In a toy that shoots soft gel beads of 7 to 8 mm, the next bead lies loose in a level barrel. When the aircraft dips its nose, it must not roll out; when the striker hits it, it must leave almost unhindered and undamaged. A small stop in the barrel's floor does this.

- Barrel bore: 8.4 mm.
- The stop sits in a cross slot below the bore, shared by two housing halves that close from the sides. The slot is 10.2 mm wide. Its floor is 6.0 mm below the barrel's axis. Along the barrel it measures 1.08 mm in the middle and 0.97 mm at its ends. It is 3.08 mm high in the middle and 2.97 mm at its ends, and the housing roofs it over on both sides of the bore. Its lower corners break through the housing's sloping flanks, in openings about 0.4 mm wide and 0.6 mm high.
- The striker halts 0.5 mm behind the slot.
- Nose-down attitude: up to 35°.
- Always wet, about 5.6 shots a second.
- One per product; 100,000 a year.

A rigid step would cut the gel, so the stop is soft: a plain strip of silicone, which bends under a struck bead, springs back and doesn't mind water.

Its height is what matters. At 3 mm it stands 1.2 mm above the barrel's floor. A 7.8 mm bead then touches the edge 2.8 mm ahead of its centre and 2.7 mm below it. It would roll over only beyond 46° nose down, which covers the 35° asked. A 7 mm bead holds slightly longer.

The strip is 10 mm wide and 1 mm thick. It drops into the slot's middle with a little play, and the narrower ends pinch it as the housing closes, but only by 0.03 mm, which is less than silicone sheet varies in thickness. What surely keeps it down is the slot's roof, which covers about 2 mm of it on each side of the bore, so it needs no glue. Corners are rounded 0.5 mm for easy entry. The lower ones come to within 0.1 mm of flush where the slot breaks through the housing's flanks; a little water may seep out there.

A flat outline of one thickness is cut from strip on a steel-rule die, which needs no mould.

The part in CadQuery (millimetres):

```python
"""Bead lip. A silicone strip across the bottom of the bore that keeps the waiting bead from rolling out.
Drawn lying flat: x runs across the barrel, y up from the slot's floor, and z, the thickness, along the barrel."""

import cadquery as cq

LIP = (10, 3, 1)

result = (
    cq.Workplane("XY")
    .box(*LIP, centered=(True, False, False))
    .edges("|Z")
    .fillet(0.5)
)
```
